This shaft carries the spinning half of a drone's outrunner motor. Heights count upward from the underside of the lower bearing.

- Two bearings, 10 x 22 x 6 mm, lie at 0 to 6 and 21 to 27 mm. Only the upper one may be pressed onto the shaft; the lower one must slide on during assembly.
- The aluminium rotor bell has a 12 mm bore from 31 to 37 mm.
- The propeller hub sits on the bell at 37 mm and has a 15 mm bore, which needs centring.
- A motor controller lies 4 mm below zero.

The propeller pulls upward with up to 115 N at 6,200 rpm. That pull must reach the lower bearing's inner ring. Drive torque goes from bell to propeller hub directly. There is spray about. We need 720 a year.

The shaft locates and holds down; it drives nothing. I turn it from 303 stainless against the spray, with the seats in one chucking so that they run true, and grind them.

From below, a 9.98 mm journal lets the lower bearing slide on. At the upper bearing it grows to 10.01 mm for a light press, and an 11.8 mm shoulder stops the ring at 27 mm. The bell's seat is 12.035 mm, a firm press in its 12 mm bore.

A head 14.96 mm across and 2 mm high keeps the bell from pulling off, and centres the propeller hub.

A groove of 9.6 x 1.1 mm just under the lower bearing takes a standard circlip, which passes the thrust to the inner ring. Under that thrust alone, the groove's wall sees 115 / (π x 9.8 x 0.19) = 20 MPa. The shaft ends 1.5 mm above the controller.

The model, in build123d:

```python
"""Rotor shaft. Its head takes the bell's thrust and centres the propeller hub.
The underside of the lower bearing lies at z = 3 here, so every z is 3 mm more than the height in the text."""

from build123d import *

LEAD_IN = 0.5
BAY_TOP = 3
BEARING_BORE = 10
BEARING_W = 6
STATOR_Z = 15
STATOR_H = 15
BEARING_Z = (BAY_TOP, STATOR_Z + STATOR_H - BEARING_W)
BELL_CEILING = 34
BELL_BOSS = 40
SHAFT_SEAT, SHAFT_HEAD, SHAFT_HEAD_H, SHAFT_END = 12, 15, 2, 0.5
CLIP_GROOVE = 9.6
CLIP_SLOT = 1.1
PRESS = 0.035
JOURNAL = BEARING_BORE + 0.01
SLIDING_JOURNAL = BEARING_BORE - 0.02
CUT = Mode.SUBTRACT


def outline(points, plane=Plane.XZ, radius=0):
    """A polygon on a plane; on XZ it is the half section of a round piece."""
    with BuildSketch(plane) as sketch:
        Polygon(*points, align=None)
        if radius:
            fillet(sketch.vertices(), radius)
    return sketch.sketch


CARRIER_TOP = STATOR_Z + STATOR_H
SHAFT_PROFILE = [(SLIDING_JOURNAL / 2 - LEAD_IN, SHAFT_END), (SLIDING_JOURNAL / 2, SHAFT_END + LEAD_IN), (SLIDING_JOURNAL / 2, BEARING_Z[1] - LEAD_IN), (JOURNAL / 2, BEARING_Z[1]),
                 (JOURNAL / 2, CARRIER_TOP), (SHAFT_SEAT / 2 - 0.1, CARRIER_TOP),
                 (SHAFT_SEAT / 2 - 0.1, BELL_CEILING - LEAD_IN), ((SHAFT_SEAT + PRESS) / 2, BELL_CEILING), ((SHAFT_SEAT + PRESS) / 2, BELL_BOSS), (SHAFT_HEAD / 2 - 0.02, BELL_BOSS),
                 (SHAFT_HEAD / 2 - 0.02, BELL_BOSS + SHAFT_HEAD_H - LEAD_IN), (SHAFT_HEAD / 2 - 0.02 - LEAD_IN, BELL_BOSS + SHAFT_HEAD_H)]

with BuildPart() as shaft:
    revolve(outline([(0, SHAFT_END), *SHAFT_PROFILE, (0, BELL_BOSS + SHAFT_HEAD_H)]), Axis.Z)
    revolve(outline([(CLIP_GROOVE / 2, BAY_TOP), (CLIP_GROOVE / 2, BAY_TOP - CLIP_SLOT), (BEARING_BORE, BAY_TOP - CLIP_SLOT), (BEARING_BORE, BAY_TOP)]), Axis.Z, mode=CUT)

result = shaft.part
```
